A plasma table's cutting current, 130 A, flows from the slat frames into a painted steel base and out again by the work cable. At each of these five places the base needs a lasting bare contact face.

- Four places: a boss on the slat frame, 40 mm across with a 13.5 mm bore, is drawn against the face by an M10 screw threaded into the wall. The boss may sit up to 1.7 mm off centre.
- Wall and slat frame are 12 mm apart there. The contact face and the boss share this gap, and the boss can be cut to suit.
- Fifth place: a ring terminal under an M10 screw with a 20 mm washer.
- The base is welded, then painted all over. Conductive dust settles on it.
- Requirement: 200 a year.

Paint and weld spatter would spoil a contact made on the wall itself. A raised disc is easy to mask when the base is painted, and its face stands clear of the coating around it.

I make it 50 mm across. A 40 mm boss that sits 1.7 mm off centre still lies wholly on it, with 3 mm to spare. The boss touches over about 1,110 mm², so even if one boss took all the current its pad would carry 130 / 1,110 = 0.12 A/mm². The fifth pad always carries the whole 130 A, and its ring terminal is pressed on only under the washer: about 220 mm² round the bore, or 130 / 220 = 0.59 A/mm². That is ordinary duty for an M10 cable lug.

The pad is 6 mm thick, half of the 12 mm gap. That gives its edge height for a fillet weld to the wall without the weld reaching the contact face. The 11 mm bore clears the M10 screw, whose thread is in the wall behind.

S235 welds to the base without trouble. The rings are laser-cut from plate and tumbled to take off the burr, which would otherwise hold the faces apart. Tumbling doesn't surely clear the plate's mill scale, which conducts badly, and bare S235 rusts. So once a ring is welded on, its face is ground to bright metal and masked for the paint, and it gets a film of contact grease before the boss or the ring terminal is screwed down.

The part in OpenSCAD (millimetres):

```openscad
// Contact pad.

$fn = 96;

eps = 0.01;

contact_pad_d = 50;  // welded to the walls and left bare, for the bosses and the work cable
contact_pad_t = 6;

outside = contact_pad_d;
bore = 11;  // clearance for M10
height = contact_pad_t;

// A cylinder on the z axis.
module rod(d, z0, z1) {
    translate([0, 0, z0])
        cylinder(d = d, h = z1 - z0);
}

difference() {
    rod(outside, 0, height);
    rod(bore, -eps, height + eps);
}
```
